Beside the rider's left foot, the bearing block of a wheelchair's front wheel and the end of a frame tube stand open. This cover hides them with a smooth face. The right side has its own.

Datum: the wheel's axis and the inner face of a round plastic fender, 3 mm thick and flat to a radius of about 115 mm.
- Screws of 3.5 mm come through the fender at (−75, 5), (0, 85) and (62, 52), x rearward, y up.
- The block is 35 mm wide, reaches 25 mm above the axis and stands 35 mm inboard.
- A 28 mm tube runs rearward from it, 18 mm inboard, 1 mm below the axis. 80 mm behind the axis it begins to bend inboard, by 36° on a radius of 60 mm.
- A cross beam's top lies 23 mm below the axis.
- The footrest's frame begins 43 mm inboard.

It meets splashes and shoes. 20 a year.

The block needs 35 mm of depth and the footrest's frame allows 43. The shell is 41 mm deep outside and 38 inside, which leaves 3 mm over the block and 2 mm to the frame.

It is a shallow round dish of 116 mm radius, with a rounded shoulder that a shoe slides off. It is cut off 22 mm below the axis, just above the cross beam. A window at the rear lets the tube in; its top is 15 mm above the axis, against 13 for the tube.

At 20 a year a mould for one hand would not pay. Printed in PA12 powder, the window and the inner posts cost nothing extra, and no draft is needed.

Three 9 mm posts take the screws in 2.8 mm holes, 14 mm deep, so no screw shows on the rider's side. The posts end 37 mm inboard, within the shell's wall. At 38 mm the top one would stand 0.3 mm proud of the outer face, which is only 37.7 mm deep at that post's outer edge. Only a 3 mm lip and the three posts touch the fender. The outer wall stops 4 mm short and leaves an even shadow gap.

The model, in build123d:

```python
"""Left dome."""

import math
from functools import cache
from build123d import *

OMNI_R = 125
DECK_Z = 102
DOME_SCREWS = [(-75, 5), (0, 85), (62, 52)]
CUT = Mode.SUBTRACT
CENTRE = [(0, 0)]


def outline(*corners):
    """A polygon; a corner with a third number is rounded to that radius."""
    points, runs = [Vector(c[:2]) for c in corners], []
    for k, (corner, point) in enumerate(zip(corners, points)):
        if len(corner) == 2:
            runs.append([point])
            continue
        back, on = (points[k - 1] - point).normalized(), (points[(k + 1) % len(points)] - point).normalized()
        half, r = math.acos(back.dot(on)) / 2, corner[2]
        runs.append([point + back * (r / math.tan(half)), point + (back + on).normalized() * (r / math.sin(half) - r), point + on * (r / math.tan(half))])
    with BuildSketch() as sketch:
        with BuildLine():
            for k, run in enumerate(runs):
                if (run[0] - runs[k - 1][-1]).length > 1e-6:
                    assert (run[0] - runs[k - 1][-1]).dot(points[k] - points[k - 1]) > 0, f"no room for the radius at {corners[k]}"
                    Line(runs[k - 1][-1], run[0])
                if len(run) == 3:
                    ThreePointArc(*run)
        make_face()
    return sketch.sketch


def panel(x0, x1, y0, y1, r=0):
    with BuildSketch() as sketch:
        with Locations(((x0 + x1) / 2, (y0 + y1) / 2)):
            RectangleRounded(abs(x1 - x0), abs(y1 - y0), r) if r else Rectangle(abs(x1 - x0), abs(y1 - y0))
    return sketch.sketch


def prism(sketch, z0, z1, plane=Plane.XY, mode=Mode.ADD):
    extrude(plane.offset(z0) * sketch, amount=z1 - z0, dir=plane.z_dir, mode=mode)


def rods(d, z0, z1, at=CENTRE, plane=Plane.XY, mode=Mode.ADD):
    with BuildSketch() as sketch:
        with Locations(*at):
            Circle(d / 2)
    prism(sketch.sketch, z0, z1, plane, mode)


def holes(d, z0, z1, at=CENTRE, plane=Plane.XY):
    rods(d, z0, z1, at, plane, CUT)


def turned(*corners, at=CENTRE, plane=Plane.XY, mode=Mode.ADD, arc=(0, 360)):
    """Revolves the half section (radius, z) about the plane's normal through each point."""
    section = Rot(Z=arc[0]) * (Plane.XZ * outline(*corners))
    for point in at:
        place = plane.location * Pos(*point)
        revolve(place * section, Axis(place.position, plane.z_dir), arc[1] - arc[0], mode=mode)


@cache
def make_left_dome():
    with BuildPart() as dome:
        turned((0, -41), (86, -40), (88, -38), (112, -33, 16), (116, -4), (112, -4), (112, 0), (109, 0), (109, -7), (112.5, -7), (109.3, -30.5, 13), (86, -35.5), (60, -37.5), (0, -38))
        rods(9, -37, 0, DOME_SCREWS)  # they end within the wall, which is shallowest at the top one
        holes(2.8, -14, 0, DOME_SCREWS)
        prism(panel(-130, 130, -130, DECK_Z + 1 - OMNI_R), -45, 1, mode=CUT)
        prism(panel(78, 140, -50, 15, 12), -45, 1, mode=CUT)  # the rail comes in
        turned((88, -37.2), (111.3, -32.3, 15.2), (115.2, -4), (118, -4), (118, -42), (88, -42), arc=(28, 28.6), mode=CUT)  # seam above it
    return dome.part


result = make_left_dome()
```
